This part is the roof of a robot's parcel room and the shelf for its electronics.

Datum: x sideways and y rearward from the robot's axis, z up from the shelf's underside.
- Four 20 mm square posts stand at y = ±98. Their inner faces are at x = ±125, and M5 screws come through them at z = 17.
- The outer shell is later lowered over it; the shell's inner ring has a radius of 207.
- The room below is closed at the back by a wall whose rear face is at y = 161.
- Carries a computer of 850 g (M4 at x = ±75.5, y = −145 and −55), a converter of 250 g (M4 at x = 36 and 108, y = 55) and a circuit board (M3 at x = −100 and 10, y = 5 and 95), which needs air under it.
- Once it is in place, nobody can hold a nut behind it.
- 100 a year, indoors.

A shelf between four posts needs stiff sides and threads that stay put. I fold it from 2 mm 5052 sheet: laser cutting places every hole, and the alloy takes a bend radius of 2 mm.

The two sides are turned up 27 mm. These flanges stiffen the span and take the post screws at z = 17. Over the flanges the deck measures 249.4 mm, so it slides between the posts with 0.3 mm a side.

The front is an arc of 203 mm radius, which closes the room as far as the shell's ring allows. The flanges' front corners are the tightest place: they reach a radius of 205.4, which leaves 1.6 mm. The rear edge ends at y = 161, over the back wall.

All threads are pressed in before fitting: 6.4 mm holes for M5 clinch nuts in the flanges, 5.4 mm holes for M4 nuts under computer and converter, and 4.2 mm holes for the board's standoffs.

The model, in CadQuery:

```python
"""Upper deck."""

import math
import cadquery as cq

POST = 20
POST_X = 135
POST_Y = 98
SHEET_T = 2
DECK_R = 203
DECK_BACK = 161
DECK_FLANGE = 27
DECK_SCREW = 17
DECK_PLAY = 0.3
DECK_X = POST_X - POST / 2
COMPUTER_Y = -100
COMPUTER_PITCH = (151, 90)
CONVERTER_AT = (72, 55)
CONVERTER_PITCH = 72
BOARD_INSET = 5
CONTROL_BOARD, CONTROL_BOARD_AT = (120, 100), (-45, 50)
CLINCH = {4: (5.4, 7.9, 2), 5: (6.4, 8.7, 2), 6: (8.7, 11, 4)}  # hole, body, height
STANDOFF_HOLE = 4.2


def grid(x, y, at=(0, 0)):
    """The four corners of a pattern."""
    return [(at[0] + i * x / 2, at[1] + j * y / 2) for j in (-1, 1) for i in (-1, 1)]


def mirrored(x, y):
    return [(x, y), (-x, y)]


CONTROL_HOLES = grid(CONTROL_BOARD[0] - 2 * BOARD_INSET, CONTROL_BOARD[1] - 2 * BOARD_INSET, CONTROL_BOARD_AT)
BAY_HOLES = grid(*COMPUTER_PITCH, (0, COMPUTER_Y)) + [(CONVERTER_AT[0] + s * CONVERTER_PITCH / 2, CONVERTER_AT[1]) for s in (-1, 1)]

t = SHEET_T
holes = [(CLINCH[4][0], BAY_HOLES), (STANDOFF_HOLE, CONTROL_HOLES)]

half, reach = DECK_X - DECK_PLAY, DECK_X - DECK_PLAY - 2 * t
corner = -math.sqrt(DECK_R**2 - reach**2)
length = DECK_BACK - corner

# the tray, with bends of inner radius t
inside = (
    cq.Workplane("XY", origin=(0, corner, t))
    .box(2 * (half - t), length, DECK_FLANGE, centered=(True, False, False))
    .edges("|Y and <Z")
    .fillet(t)
)
tray = (
    cq.Workplane("XY", origin=(0, corner, 0))
    .box(2 * half, length, DECK_FLANGE, centered=(True, False, False))
    .edges("|Y and <Z")
    .fillet(2 * t)
    .cut(inside)
)

# the front follows the body
front = (
    cq.Workplane("XY")
    .moveTo(-reach, corner)
    .threePointArc((0, -DECK_R), (reach, corner))
    .close()
    .extrude(t)
)
plate = tray.union(front)

screws = (
    cq.Workplane("YZ")
    .pushPoints(mirrored(POST_Y, DECK_SCREW))
    .circle(CLINCH[5][0] / 2)
    .extrude(POST_X, both=True)
)
plate = plate.cut(screws)

for d, places in holes:
    plate = plate.cut(cq.Workplane("XY").pushPoints(places).circle(d / 2).extrude(t, both=True))

result = plate
```
